Two parallel bars carry the plastic guide that leads a hoist's rope onto its drum, sliding about 28 mm to and fro as the drum turns. They span a welded steel frame whose sides are 254 mm apart inside, give or take a little, and are held from outside by one M5 screw at each end, in holes of 6.6 mm. The guide weighs next to nothing, but a hand threading a new rope can lean on a bar with 50 N, which should bend it by no more than 0.3 mm. They run dry in a dusty workshop, and must not rust; with two to a hoist, we use 300 a year.

A round bar can be bought ground to size, so the sliding surface needs no work. In 10 mm diameter, 50 N in the middle of the span bends it by 50 × 253³ / (48 × 200,000 × 491) = 0.17 mm. An 8 mm bar would give 0.42 mm.

The material is stainless steel 304. It needs no plating, which would spoil the ground surface, and no oil, which would hold the dust.

A welded frame is never exactly 254 mm wide, so the bar is sawn to 253 mm, and shims at one end are picked to fill the gap measured in each frame: 1 mm if it is true, more or less if it is not. The screws then pull the sides onto the bar without bending them.

Each end has an M5 thread 12 mm deep, with 2.5 mm of wall round it. There are no shoulders or flats, so the bar can go in either way round.

The model, in build123d:

```python
"""Guide rail."""

from build123d import *

PITCH = {3: 0.5, 4: 0.7, 5: 0.8, 6: 1, 8: 1.25, 10: 1.5, 12: 1.75, 16: 2, 20: 2.5}
HOIST_HALF = 135
SIDE_T = 8
SIDE_IN = HOIST_HALF - SIDE_T
RAIL_D = 10
RAIL_THREAD = 12
RAIL_SHIM = 1
RAIL_L = 2 * SIDE_IN - RAIL_SHIM


def facing(at, way):
    """A place whose z axis points that way."""
    return Location(Plane(origin=at, z_dir=way))


def tapped(d, depth):
    """A blind thread, and its core hole beyond."""
    Hole(d / 2, depth)
    Hole((d - PITCH[d]) / 2, depth + 4 * PITCH[d])


with BuildPart() as p:
    Cylinder(RAIL_D / 2, RAIL_L)
    with Locations(*[facing((0, 0, s * RAIL_L / 2), (0, 0, s)) for s in (1, -1)]):
        tapped(5, RAIL_THREAD)

result = p.part
```
